- Supports the straight run of a robot's rubber track between its wheels.
- It turns on two sealed 6000 bearings (10 x 26 x 8), whose outer faces are 50 mm apart. A tube of 14.5 mm diameter lies between their inner rings.
- The belt's inner face runs 30.3 mm from the axis.
- Along the belt's middle stand nubs, 16 mm wide and 5 high.
- Along both edges stand guide lugs. Their sloping inner faces begin 18 mm from the belt's middle and are 34 mm from it at a height of 17.5.
- Load: on a stair nosing one may carry half the loaded robot, 314 N.
- Speed: about 400 rpm. Grit, water, -10 to 40 °C.
- 320 a year.

Nubs and lugs leave two narrow lands to carry the belt, and the profile follows from them. A groove 20 mm wide and 6 deep clears the nubs by 2 mm a side and 1 mm below. The flanks begin 17 mm from the middle, 1 mm inside the lugs, and drop 9.5 mm toward the faces. There the gap has grown to about 1.7 mm, so a lug guides the belt without jamming.

I turn it from acetal bar, which doesn't rust, takes up little water and cuts cleanly. The 314 N is small for two 6000 bearings. Each bearing sits 8 mm deep against a shoulder, and the bore between is 22 mm, clear of the tube.

The seats are 25.91 mm, 0.09 tight. Over 30 degrees of warming acetal grows about 0.07 mm more than the steel ring, so a lighter fit would let the bearing loose on a hot day.

The part in OpenSCAD (millimetres):

```openscad
// Roller. Two 6000 bearings; the groove clears the track's nubs, the flanks its lugs.

$fn = 96;

LEAD_IN = 0.5;  // chamfer on bores and shaft ends
SEAT_FIT = 0.01;  // by which a bearing's seat in metal is tight; the seats in this acetal roller take nine times as much
BEARING = [26, 8];  // 6000: outside, wide
TRACK_R = 112.8;
DISC_T = 10;
CORE_T = 30;
WHEEL_W = CORE_T + 2 * DISC_T;
ROLLER_Z = 82.5;
ROLLER_R = TRACK_R - ROLLER_Z;  // the track runs straight over the rollers
ROLLER_GROOVE = [20, 6];  // wide, deep
ROLLER_BORE = 22;
ROLLER_FLANK = [8, 9.5];  // wide, drop

// Corners on the +y side, followed by their mirror images.
function both_edges(half) =
    concat(half, [for (i = [len(half) - 1 : -1 : 0]) [half[i][0], -half[i][1]]]);

seat = BEARING[0] - 9 * SEAT_FIT;  // acetal grows 0.07 more than steel in 30 degrees
wide = BEARING[1];
groove = ROLLER_GROOVE[0];
deep = ROLLER_GROOVE[1];
flank = ROLLER_FLANK[0];
drop = ROLLER_FLANK[1];
face = WHEEL_W / 2;

half = [
    [ROLLER_R - deep, groove / 2],
    [ROLLER_R, groove / 2],
    [ROLLER_R, face - flank],
    [ROLLER_R - drop, face],
    [seat / 2 + LEAD_IN, face],
    [seat / 2, face - LEAD_IN],
    [seat / 2, face - wide],
    [ROLLER_BORE / 2, face - wide]
];

rotate_extrude()
    polygon(both_edges(half));
```
